A flail mower has a skid at each side that keeps its housing off bumps. This part is the sole that slides on the ground.

Requirements:
- It is joined to the lower edge of an upright web, 6 mm thick. From the point where the edge's curve begins, the edge runs 287 mm level to the rear, and forward and up on a 492 mm radius through 32.5 degrees.
- Hammers sweep past 39 mm inward of the web's middle, and hinged flaps beside the curve come within 24 mm of it; outward there is 30 mm of room.
- One skid may have to carry the whole mower, 2.6 kN, on a stone under the sole's edge.
- It rubs on soil and stones, in the wet.
- It must ride up over bumps when pushed forward.
- 600 are needed a year.

A sole that wears on stones wants thickness and a plain shape, so this is S355 flat bar, 40 x 8 mm, rolled up at the front. No tool is needed beyond the rolls.

The inside follows the web's 492 mm radius, which makes the outside 500 mm. The curve covers 33 degrees and lifts the tip 500 x (1 - cos 33°) = 81 mm, so the skid climbs a bump instead of digging in. The level part is 292 mm long. Both ends run slightly past the web and leave room for the weld to end.

The 40 mm width stands 20 mm each side of the web's middle, 19 mm short of the hammers and 4 mm short of the flaps, so it can't grow inward. If a stone carries all 2.6 kN at the edge, the overhang from the web is 17 mm. Spread over 50 mm of bar, that bends it to 2,600 x 17 / 533 = 83 N/mm², well within S355.

The model, in CadQuery:

```python
"""Skid runner. Forward is -x; the web's middle is at y = 0, and its edge begins to curve at x = -120, z = 36."""

import math

import cadquery as cq

HEAVY = 8
SKID_CENTRE = (-120, 528)
SKID_R = 500
SKID_ANGLE = 33
SKID_END = 172
SKID_W = 40


def skid_band(outer, inner, angle, end):
    """The strip between two radii about the skid's centre, run on straight to the rear."""
    cx, cy = SKID_CENTRE

    def at(radius, degrees):
        """The point on a radius, so many degrees forward of the lowest point."""
        a = math.radians(degrees)
        return (cx - radius * math.sin(a), cy - radius * math.cos(a))

    return (
        cq.Workplane("XZ")
        .moveTo(cx, cy - outer)
        .lineTo(end, cy - outer)
        .lineTo(end, cy - inner)
        .lineTo(cx, cy - inner)
        .threePointArc(at(inner, angle / 2), at(inner, angle))
        .lineTo(*at(outer, angle))
        .threePointArc(at(outer, angle / 2), (cx, cy - outer))
        .close()
    )


result = skid_band(SKID_R, SKID_R - HEAVY, SKID_ANGLE, SKID_END).extrude(SKID_W / 2, both=True)
```
